At each end of a beam, something must stop a 95 kg carriage that arrives at 1 m/s. The carriage has a rubber buffer, 40 mm across, which then presses along the beam with 8,600 N. Take the front face of the beam's web as datum. The buffer's axis is 44.5 mm in front of it, on the rails' midline. The solid end face that you can fix to reaches from the datum to 52 mm behind it; from 12 mm back it is 20 mm thick steel. Stay between 62 mm below the midline and 75 mm above it, where plugs close the beam's tubes. The stop must come off so that the carriage can be slid on or off. It must not bend for good. Quantity: 400 a year.

The buffer presses well in front of the only place to fix to, so this is a cantilever: a flat bar across the beam's end, 139 mm long, 50 mm high and 20 mm thick. The height covers the 40 mm buffer with 5 mm to spare above and below.

Four M8 screws in two rows hold it, 22.5 and 42.5 mm behind the datum. The blow levers the bar about its rear edge, so the first row takes most: about 13 kN a screw. Class 12.9 allows a preload of about 25 kN, which keeps the bar clamped.

The weakest section is that first row, 67 mm from the buffer's axis, where two holes and counterbores cut the bar. The moment is 8,600 × 0.067 = 576 N m and the stress about 384 MPa. S355 would yield, so I choose 42CrMo4, quenched and tempered, which yields only above 650 MPa. It must be ordered in that condition: soft-annealed, it yields at about 400 MPa, which leaves almost no margin. The outline is laser-cut, the holes are milled, and the bar is blackened. The heads lie 1 mm below the face.

The part in FreeCAD (millimetres):

```python
"""End stop. x runs rearward, with the front face of the beam's web at x = 41.5; y is the height from the rails' midline; z runs outward from the beam's end."""

import FreeCAD as App
import Part
from FreeCAD import Vector


def grid(xs, ys):
    return [(x, y) for x in xs for y in ys]


def both(half, middle=0):
    return (middle - half, middle + half)


CLEAR = {3: 3.4, 4: 4.5, 5: 5.5, 6: 6.6, 8: 9, 10: 11, 12: 13.5}  # ISO 273, medium
COUNTERBORE = {4: 8, 6: 11, 8: 15, 10: 18}  # DIN 974
SUNK = {m: m + 1 for m in COUNTERBORE}
STOP_Y = (-45, 94)
STOP_H = 50
STOP_T = 20
STOP_SCREWS = grid((64, 84), both(13))


def drilled(part, places, d, depth):
    return part.cut([Part.makeCylinder(d / 2, depth, p, Vector(0, 0, -1)) for p in places])


def counterbored(part, places, m, thickness, sunk=None):
    """For a cap screw whose head lies 1 below the face, or is sunk as given."""
    part = drilled(part, places, CLEAR[m], thickness)
    return drilled(part, places, COUNTERBORE[m], sunk or SUNK[m])


def make_end_stop():
    part = Part.makeBox(STOP_Y[1] - STOP_Y[0], STOP_H, STOP_T, Vector(STOP_Y[0], -STOP_H / 2, 0))
    corners = [e for e in part.Edges if e.BoundBox.ZLength > STOP_T / 2]
    part = part.makeFillet(2, corners)
    return counterbored(part, [Vector(x, y, STOP_T) for x, y in STOP_SCREWS], 8, STOP_T)


result = make_end_stop()
Part.show(result)
```
